- Rear wall of a steel switchgear cabinet. It keeps chipboard dust out and carries air valves on its outside.
- Datum: shop floor and middle of the wall; y to the left, seen from behind.
- Space: y ±647.7 between the end walls, z 4.8 to 708 between feet and table frame.
- Two cable seals for 50 mm holes in 2.3 mm sheet: y ±140, z 318.
- Two conduit hoods, 80 x 110, welded to the outside round these seals: y ±140, z 270 to 380.
- Two hose grommets for 12.5 mm holes: y ±275, z 250.
- Mains gland M25: y -140, z 30.
- Four valves of 0.2 kg at y ±70 and ±210, each on two M4 screws 22 apart at z 102. They are changed from outside alone.
- Air unit: two M5 screws with nuts, y 520, z 376 and 424.
- Gasketed cover, 480 x 220, centred at z 560: six M4 screws at y 0 and ±230, z 460 and 660. Fitters lay cables through the opening behind it.
- 300 a year.

Most of this wall's work is holes: lines enter through seals, and valves and cover need threads that work from outside. Laser cutting puts them all in one flat blank of S235, 1,295.4 x 703.2 mm, so their places agree without marking out.

The sheet is 2.28 mm thick, which suits the seals and grommets. It also gives an M4 thread 2.28 / 0.7 = 3.3 turns, enough for valves of 0.2 kg. Fourteen holes are tapped M4, eight for the valves and six for the cover, so no nuts are needed. The air unit has two plain 5.5 mm holes for its bolts.

The opening for the fitter is 440 x 180 mm with 8 mm corners. That leaves the cover a land 20 mm wide all round for its gasket, with the screws 10 mm from the opening.

The gland's hole is 25.5 mm, 0.5 over its thread. The panel is welded in and coated with the cabinet, its threads masked.

The part in build123d (millimetres):

```python
"""Back panel."""

from build123d import *

SHEET = 2.28
TAB_T = 4.76
TABLE_Z = 800
TOP_T = 12
FRAME_H = 80
FRAME_TOP = TABLE_Z - TOP_T
FRAME_Z = FRAME_TOP - FRAME_H
CABINET_L = 1300
FOOT_T = TAB_T
OPENING_CORNER = 8
HATCH_W, HATCH_H, HATCH_Z = 440, 180, 560  # opening in the back
HATCH_LAP = 20
HATCH_SCREWS = [(a * (HATCH_W + HATCH_LAP) / 2, b * (HATCH_H + HATCH_LAP) / 2) for a in (-1, 0, 1) for b in (-1, 1)]
HOOD_Y = (-140, 140)  # middles of the conduit hoods on the outside
HOOD_TOP = 380
ENTRY_SEAL_Z = HOOD_TOP - 62  # behind each hood; it shuts the cabinet against the hood, which is open to conduit and shop
ENTRY_SEAL_D = 50
AIR_GROMMET_D = 12.5
MAINS_THREAD = 25
GLAND_PLAY = 0.5
MAINS_GLAND = (-140, 30)  # y, z on the back
AIR_UNIT_Y, AIR_UNIT_Z = 520, 400  # on the back
RISER_Y = 275  # the hoses to the console's throttles enter and climb here
AIR_GROMMETS = [(y, 250) for y in (-RISER_Y, RISER_Y)]
VALVE_Y = (-210, -70, 70, 210)  # feed 1, lock 1, lock 2, feed 2; outside on the back, so that their oily exhaust stays out of the cabinet
VALVE_Z = 115
VALVE_HX = 11  # mounting holes, each side of the middle
VALVE_HY = -13  # mounting holes, from the spool's axis towards the outlets; negative towards the supply
AIR_UNIT_HZ = 24  # bracket holes, above and below the pipe
CLEAR = {3: 3.4, 4: 4.5, 5: 5.5, 6: 6.6, 8: 9, 10: 11}
BACK_THREADS = [(y + u, VALVE_Z + VALVE_HY) for y in VALVE_Y for u in (-VALVE_HX, VALVE_HX)] + [(y, HATCH_Z + z) for y, z in HATCH_SCREWS]  # M4
SIDES = (-1, 1)


def oblong(u, v, radius=0, mode=Mode.ADD):
    """A rectangle between pairs of limits; one number is a width about the middle. A radius rounds its corners."""
    (u0, u1), (v0, v1) = (w if isinstance(w, tuple) else (-w / 2, w / 2) for w in (u, v))
    with Locations(((u0 + u1) / 2, (v0 + v1) / 2)):
        if radius:
            RectangleRounded(u1 - u0, v1 - v0, radius, mode=mode)
        else:
            Rectangle(u1 - u0, v1 - v0, mode=mode)


def pierce(d, *points):
    with Locations(*points):
        Circle(d / 2, mode=Mode.SUBTRACT)


with BuildPart() as back:
    with BuildSketch(Plane.YZ):
        oblong(CABINET_L - 2 * SHEET, (FOOT_T, FRAME_Z))
        pierce(ENTRY_SEAL_D, *[(y, ENTRY_SEAL_Z) for y in HOOD_Y])
        pierce(MAINS_THREAD + GLAND_PLAY, MAINS_GLAND)
        pierce(AIR_GROMMET_D, *AIR_GROMMETS)
        with Locations((0, HATCH_Z)):
            RectangleRounded(HATCH_W, HATCH_H, OPENING_CORNER, mode=Mode.SUBTRACT)
        pierce(4, *BACK_THREADS)
        pierce(CLEAR[5], *[(AIR_UNIT_Y, AIR_UNIT_Z + s * AIR_UNIT_HZ) for s in SIDES])
    extrude(amount=SHEET)

result = back.part
```
